Inside a pipette's cylinder, one greased O-ring with a 1.5 mm cord seals a 2.85 mm piston, and this part must keep the ring from moving along with the piston, whose drag can reach 2.5 N if the ring runs dry. From the gland's floor upward, the gland is 5.5 mm wide to 1.9 mm and flares to 6.4 mm at 2.7 mm, and a spring chamber 8.5 mm wide begins at 3 mm; a return spring, 8 mm outside and 6.8 mm inside, stands on the part at 4.7 mm with 4 to 8 N, and at full press the piston's 6 mm hub comes down to 13.4 mm. When the cylinder is unscrewed for cleaning, the free spring lifts the piston's end to 10.2 mm, where it must still be guided; the part then bears 121 °C for 20 minutes, and 50,000 a year are needed.

The return spring already pushes toward the seal, so this part simply passes its force on. Even the lowest 4 N exceeds the 2.5 N of drag, and the ring stays on the gland's floor.

- **Nose:** it reaches 0.4 mm into the gland's 5.5 mm bore and presses on the ring's crest with a face 0.7 mm wide. Its outer edge is bevelled, which leaves the squeezed ring room to bulge. Above the bevel the nose is 5.38 mm wide, but that width begins 0.3 mm above the 5.5 mm bore, so the gland doesn't centre it. The flange does, with 0.07 mm of play all round in the chamber.
- **Flange:** 8.36 mm across, as the spring's seat. It stays 0.5 mm above the chamber's floor, so a thinner or thicker cord only lowers or lifts the part and is still pressed.
- **Guide:** a tube inside the spring reaches 12 mm above the gland's floor. The piston's end therefore stays 1.8 mm inside when the spring is free. The funnel takes 1.2 mm of that, so only the piston's tapered point, 0.6 mm long, is still in the bore, which keeps the end from straying but not the piston from leaning. At full press, 1.4 mm remains to the hub. A 4.7 mm funnel leads the piston in.

PP bears the 121 °C here because the spring is slack then. The mould parts at the flange, so no seam crosses the nose.

The part in FreeCAD (millimetres):

```python
"""Seal support. z = 0 is the flange's underside, 3.5 mm above the gland's floor, and z points up to the piston's hub.

SEAT (that underside) and GLAND_FLOOR are levels measured up from the mouth of the pipette's handle.
"""

import FreeCAD as App
import Part
from FreeCAD import Vector
from math import radians, tan

DRAFT = 0.6
SLOPE = tan(radians(DRAFT))
PISTON_D = 2.85
SEAT, GLAND_D, GLAND_FLOOR, O_RING = -7, 5.5, -10.5, (2.8, 1.5)  # one ring in silicone grease, squeezed 12%: it drags with about 1 N
SUPPORT_T = 1.2
SUPPORT_L = 8.5
SUPPORT_FUNNEL = (4.7, 1.2)


def outline(*points):
    """A face through the points: (radius, z) for a revolve."""
    corners = [Vector(r, 0, z) for r, z in points]
    return Part.Face(Part.makePolygon(corners + corners[:1]))


# Guides the piston, also while the spring stands free. The return spring presses its nose on the O-ring, which so can't shuttle, whatever its cord
bore, nose, spigot = PISTON_D / 2 + 0.1, GLAND_FLOOR + O_RING[1] - SEAT, GLAND_D / 2 - 0.06
throat = SUPPORT_L - SUPPORT_FUNNEL[1]
support = outline((bore, nose), (bore + 0.7, nose), (spigot, nose + 0.7), (spigot, 0), (4.18, 0), (4.18, SUPPORT_T), (3.2, SUPPORT_T), (2.8, SUPPORT_L),
                  (SUPPORT_FUNNEL[0] / 2, SUPPORT_L), (bore + (throat - nose) * SLOPE, throat)).revolve(Vector(0, 0, 0), Vector(0, 0, 1), 360)

result = support
Part.show(result)
```
